This link holds a palletizing robot's rocker level while the lower arm leans: it must keep two parallel pivots exactly 1,010 mm apart, as far as the lower arm's own. Measured from its middle plane, the lower pivot is a fixed eye, 60 wide and Ø98, with two taper roller bearings inside that need a Ø30 pin held on both sides; at the upper pivot, an overhung Ø30 pin stands out from a face 32 mm to one side and wants a pair of 30 × 55 × 17 taper roller bearings round it, with seals and grease. The link leans with the arm, at its stops 46° back and 95° forward of upright. The bracket that holds the lower eye runs down from it between the fork's ears; its front edge passes 48 mm from the pivot's axis and slopes 21° forward on its way down. The worst push or pull is 39 kN, when the elbow drives onto its stop with the arm leaning back; the hall is dusty, and 200 links a year are needed.

The lower neighbour is an eye and the upper one a bare pin, so the link is a fork below and an eye above. At 200 a year ductile iron, sand cast, forms both ends and the shank in one piece.

The shank is 81 × 44 mm, with a 49 mm groove in each side that leaves a 20 mm web. That gives about 2,400 mm², so 39 kN makes only 16 MPa. Buckling decides more: with I = 260,000 mm⁴ the limit is π² · 169,000 · 260,000 / 1,010² = 425 kN, ten times the load.

The fork's throat is 78 mm deep and clears the eye's 49 mm radius. It needs that depth for the bracket's front edge, which its corner still clears by about 4 mm at 95° forward. One ear has a 12 mm deep pilot and a thread for the pin's M10 screw; the other guides the pin's Ø40 head.

The upper eye is Ø88 and 60 wide. It is bored from both faces for bearings and seals, leaves a 10 mm shoulder between the bearings, and has a thread for a grease nipple.

The part in build123d (millimetres):

```python
"""Rear link. The lower pivot's axis runs along y through the origin, and the upper pivot lies above it in z.
The link's middle plane is y = 334, and the face that the upper pin stands out from is y = 302."""

import math
from collections import namedtuple
from functools import cache
from build123d import *

X, Y, Z = Vector(1, 0, 0), Vector(0, 1, 0), Vector(0, 0, 1)
DRAFT, STOCK, PRINT, LEAD = 1, 3, 18, 0.8  # sand draft, machining stock, core print, lead-in chamfer
LOWER_ARM = 1010


def polar(r, angle):
    return r * math.cos(math.radians(angle)), r * math.sin(math.radians(angle))


def side(r, angle):
    """A point in the arm's plane."""
    return X * polar(r, angle)[0] + Z * polar(r, angle)[1]


Bearing = namedtuple("Bearing", "name bore d wide cup seal seal_wide grams shoulder ring cage")  # DIN 5418: the bore beside the cup, the largest ring against the cone's small face, and the room that the cage wants outside that
LINK_BEARING = Bearing("32006", 30, 55, 17, 13, 40, 7, 170, 49, 35, 3)
PIN_GAP, EYE_WIDE, EYE_SHOULDER, SPACER, PIN_PILOT = 2, 60, 10, 10, 12
PIN_SPAN = SPACER + 2 * LINK_BEARING.wide + EYE_SHOULDER  # from the fixed face to the pin's head
Pin = namedtuple("Pin", "head seat recess d long")  # its head, the screw's seat and recess in that, and the screw
OVERHUNG, FORKED = Pin(25, 12, 20, 12, 100), Pin(33, 9, 18, 10, 90)
NEAR_EAR, EAR_GAP, FORK_SPAN = 42, 3, 87
PRESS = 0.05
NIPPLE_D = 6
NIPPLE_DUCT = 4
NIPPLE_Y = PIN_SPAN - 1.5
NIPPLE_ANGLES = {"bracket": 230, "rod eye": 0, "rear link": -20, "rocker tip": 0, "upper link": -90, "rocker hub": 200, "wrist": 90}
REAR_Y = 302
REAR_WIDE, REAR_THICK, REAR_GROOVE, FORK_THROAT, FORK_SHOULDER = 81, 44, 49, 78, (85, 106)
EYE_R = 44


def facing(at, way, x=None):
    return Plane(at, x or (Y if abs(way.X) > 0.99 else X if abs(way.X) < 0.01 else Y), way)


def rod(at, way, d, long):
    return Solid.make_cylinder(d / 2, long, facing(at, way))


def xz(point, y=0):
    return Vector(point[0], y, point[1])


def flat(point):
    return point.X, point.Z


def outline(*corners):
    """A polygon; a third number rounds that corner."""
    area = sum(a[0] * b[1] - b[0] * a[1] for a, b in zip(corners, corners[1:] + corners[:1]))
    corners, ends, edges = corners[:: 1 if area > 0 else -1], [], []
    for before, corner, after in zip(corners[-1:] + corners[:-1], corners, corners[1:] + corners[:1]):
        p = Vector(*corner[:2])
        a, b = ((Vector(*c[:2]) - p).normalized() for c in (before, after))
        r, half = corner[2] if len(corner) > 2 else 0, math.radians(a.get_angle(b)) / 2
        ends.append((p + a * (r / math.tan(half)), p + b * (r / math.tan(half))) if r else (p, p))
        if r:
            edges.append(Edge.make_three_point_arc(ends[-1][0], p + (a + b).normalized() * (r / math.sin(half) - r), ends[-1][1]))
    lines = [Edge.make_line(a[1], b[0]) for a, b in zip(ends, ends[1:] + ends[:1])]
    face = Face(Wire(lines + edges))
    return Sketch([face if face.normal_at().Z > 0 else -face])


def disc(r, at=(0, 0)):
    return Sketch([Face(Wire.make_circle(r, Plane((*at, 0))))])


def oblong(a, b, wide):
    with BuildSketch() as sketch:
        SlotCenterPoint(((a[0] + b[0]) / 2, (a[1] + b[1]) / 2), b, wide)
    return sketch.sketch


def pad(x0, x1, y0, y1, r):
    return outline((x0, y0, r), (x1, y0, r), (x1, y1, r), (x0, y1, r))


def post(sketch, z0, z1, r=0, draft=DRAFT):
    """A sketch drawn from z0 to z1 with draft, its far edge rounded."""
    with BuildPart() as part:
        extrude(sketch, abs(z1 - z0), dir=Z, taper=draft)
        if r:
            fillet(part.faces().sort_by(Axis.Z)[-1].edges(), r)
    return Pos(0, 0, z0) * (part.part if z1 > z0 else part.part.mirror(Plane.XY))


def boss(sketch, y0, y1, r=0, draft=DRAFT):
    """The same across the arm: the sketch is a side view."""
    return Rot(90, 0, 0) * post(sketch, -y0, -y1, r, draft)


def slab(sketch, y0, y1, r=0, parting=None, draft=DRAFT):
    """A side view, drawn both ways from its parting."""
    parting = (y0 + y1) / 2 if parting is None else parting
    return boss(sketch, parting, y0, r, draft) + boss(sketch, parting, y1, r, draft)


def corners_of(profile):
    """A turned profile as (radius, z) corners: its chamfers cut, its radii kept as a third number."""
    points, out = [Vector(c[0] / 2, c[1]) for c in profile], []
    for k, (p, corner) in enumerate(zip(points, profile)):
        size = corner[2] if len(corner) > 2 else 0
        ends = [p + (q - p).normalized() * size for q in (points[k - 1], points[(k + 1) % len(points)])]
        out += [(q.X, q.Y) for q in ends] if size > 0 else [(p.X, p.Y, -size) if size else (p.X, p.Y)]
    return out


@cache
def turned(*profile):
    """(diameter, z) corners turned about z; a third number chamfers that corner, a negative one rounds it."""
    with BuildPart() as part:
        revolve(Plane.XZ * outline(*corners_of(profile)), Axis.Z)
    return part.part


Seat = namedtuple("Seat", "at way d deep rough inner fit mouth", defaults=[0, None, False, None])
Land = namedtuple("Land", "at way long wide deep")  # a milled flat
Slot = namedtuple("Slot", "at way along d long deep")  # for a dowel of diameter d
Drilling = namedtuple("Drilling", "at way d deep thread pitch ream sink", defaults=[0, 0, False, 0])
PITCH = {3: 0.5, 4: 0.7, 5: 0.8, 6: 1, 8: 1.25, 10: 1.5, 12: 1.75, 16: 2, 20: 2.5}
TAP_DRILL = {3: 2.5, 4: 3.3, 5: 4.2, 6: 5, 8: 6.8, 10: 8.5, 12: 10.2, 16: 14, 20: 17.5}
LAND_CORNER = 11


def faced(at, way, d, inner=0):
    return Seat(at, way, d, STOCK + 1, d, inner)


def bored(at, way, d, deep, rough, inner=None):
    return Seat(at, way, d, deep, rough, inner, True, deep)


def tapped(at, way, d, thread, pitch=None):
    pitch = pitch or PITCH[d]
    return Drilling(at, way, d, thread + math.ceil(3 * pitch), thread, pitch)


def tap_drill(hole):
    return TAP_DRILL[hole.d] if hole.pitch == PITCH.get(hole.d) else hole.d - hole.pitch


def cutter(feature):
    """What a seat, a flat, a slot or a drilling takes away."""
    f, place = feature, facing(feature.at, feature.way).location
    if isinstance(f, Land):
        return place * post(pad(-f.long / 2, f.long / 2, -f.wide / 2, f.wide / 2, LAND_CORNER), 0, f.deep, draft=0)
    if isinstance(f, Slot):
        half = (f.long - f.d) / 2
        return facing(f.at, f.way, f.along).location * post(oblong((-half, 0), (half, 0), f.d), 0, f.deep, draft=0)
    if isinstance(f, Seat):
        mouth = [(f.d, f.mouth - LEAD), (f.d + 2 * LEAD, f.mouth)] if f.mouth else [(f.d, f.deep)]
        return place * turned((0, 0), (f.d, 0), *mouth, (0, f.deep))
    core = tap_drill(f) if f.thread else f.d
    mouth = [(f.sink, 0), (f.d, (f.sink - f.d) / 2)] if f.sink else [(f.d, 0)]
    step = [(f.d, f.thread), (core, f.thread)] if f.thread else []
    return place * turned((0, -1), (mouth[0][0], -1), *mouth, *step, (core, f.deep), (0, f.deep + 0.3 * core))


def core_through(at, d, y0, y1):
    """A round core across the arm, with a print at each end."""
    return rod(xz(flat(at), y0 - PRINT), Y, d, y1 - y0 + 2 * PRINT)


def bearing_seats(at, bearing, y0, y1, core, boss_d, inner_faces):
    """Both faces of an eye, a seat from each for a cup and a seal, and the shoulder's bore, which centres the preload ring."""
    seats = [seat for y, way, floor in ((y0, -Y, inner_faces[0]), (y1, Y, inner_faces[1]))
             for seat in (faced(xz(flat(at), y), way, boss_d + 6, core), bored(xz(flat(at), floor), way, bearing.d - PRESS, abs(y - floor), core))]
    return [*seats, Seat(xz(flat(at), inner_faces[0] - 1), Y, bearing.shoulder, inner_faces[1] - inner_faces[0] + 1, core)]


EYE_CORE = 45


def eye_seats(at, face_y, boss_d, far=None):
    floor = face_y + SPACER + LINK_BEARING.wide
    return bearing_seats(at, LINK_BEARING, face_y + PIN_GAP, far or face_y + PIN_GAP + EYE_WIDE, EYE_CORE, boss_d, (floor, floor + EYE_SHOULDER))


def pin_seats(at, face_y, boss_d):
    return [faced(xz(flat(at), face_y), Y, boss_d + 6), bored(xz(flat(at), face_y - PIN_PILOT), Y, LINK_BEARING.bore, PIN_PILOT, 0)]


def fork_seats(at, face_y, boss_d):
    ear = 2 * PIN_GAP + EYE_WIDE - 1
    return [faced(xz(flat(at), face_y + FORK_SPAN), Y, boss_d + 6), bored(xz(flat(at), face_y + ear), Y, LINK_BEARING.seal, FORK_SPAN - ear, 0), *pin_seats(at, face_y, LINK_BEARING.seal - 7)]


def pin_thread(at, face_y, pin=OVERHUNG):
    return tapped(xz(flat(at), face_y - PIN_PILOT), -Y, pin.d, pin.long - PIN_SPAN - pin.seat - PIN_PILOT + 3)


def fork_gap(sketch, at, face_y, parting):
    """The core between two ears; it leaves a low boss for the spacer."""
    return slab(sketch, face_y - EAR_GAP, face_y + 2 * PIN_GAP + EYE_WIDE + 1, parting=parting) - rod(xz(flat(at), face_y - 10), Y, LINK_BEARING.seal - 3, 10 + STOCK)


def nipple_holes(name, centre, y, rim, bearing=LINK_BEARING):
    """A grease nipple's thread, and the duct from it into the room behind the far seal."""
    out, wall = side(1, NIPPLE_ANGLES[name]), math.floor(rim - bearing.d / 2)
    at = xz(flat(centre), y) + out * rim
    return [Drilling(at, -out, NIPPLE_D, wall - 5, 8, PITCH[NIPPLE_D]), Drilling(at, -out, NIPPLE_DUCT, wall + 2)]


def eye_nipple(name, centre, face_y):
    return nipple_holes(name, centre, face_y + NIPPLE_Y, drafted(EYE_R, NIPPLE_Y - PIN_GAP - EYE_WIDE / 2))


def drafted(r, far):
    """A casting's radius so far from its parting."""
    return r - abs(far) * math.tan(math.radians(DRAFT))


HEAD = Z * LOWER_ARM
REAR_MID = REAR_Y + PIN_GAP + EYE_WIDE / 2


def eye(at, mid):
    return slab(disc(EYE_R, flat(at)), mid - EYE_WIDE / 2 - STOCK, mid + EYE_WIDE / 2 + STOCK, 2)


@cache
def rear_link_skin():
    half, near, far = REAR_WIDE / 2, REAR_Y - NEAR_EAR, REAR_Y + FORK_SPAN - 1
    low, high = FORK_SHOULDER
    with BuildPart() as part:
        add(slab(disc(half + 1) + outline((-half - 1, 0), (half + 1, 0), (half + 1, high), (-half - 1, high)), near, far, 3, REAR_MID))
        for y, to in ((near - 1, REAR_MID - REAR_THICK / 2 - 1), (far + 1, REAR_MID + REAR_THICK / 2 + 1)):
            add(Plane.YZ.location * post(outline((y, low), (to, high + 0.5), (y, high + 0.5)), -60, 60, draft=0), mode=Mode.SUBTRACT)
        add(boss(disc(32), far - 10, far + 1 + STOCK))
        add(slab(outline((-half, low), (half, low), (half, LOWER_ARM), (-half, LOWER_ARM)), REAR_MID - REAR_THICK / 2, REAR_MID + REAR_THICK / 2, 4))
        groove = oblong((0, high + 30), (0, LOWER_ARM - 80), REAR_GROOVE)
        add([boss(groove, REAR_MID + s * (REAR_THICK / 2 + 1), REAR_MID + s * 10, 5, 3) for s in (-1, 1)], mode=Mode.SUBTRACT)
        add(eye(HEAD, REAR_MID))
    return part.part


@cache
def rear_link_room():
    return fork_gap(pad(-65, 65, -65, FORK_THROAT, 5), Vector(), REAR_Y, REAR_MID) + core_through(HEAD, EYE_CORE, REAR_Y, REAR_Y + 66)


REAR_LINK_SEATS = [*fork_seats(Vector(), REAR_Y, 64), *eye_seats(HEAD, REAR_Y, 2 * EYE_R)]
REAR_NIPPLE = eye_nipple("rear link", HEAD, REAR_Y)
REAR_LINK_HOLES = [pin_thread(Vector(), REAR_Y, FORKED), *REAR_NIPPLE]
blank = rear_link_skin() - rear_link_room()
seats = REAR_LINK_SEATS
holes = REAR_LINK_HOLES

with BuildPart() as part:
    add(blank)
    for features in (seats, holes):
        if features:
            add([cutter(feature) for feature in features], mode=Mode.SUBTRACT)

result = part.part
```
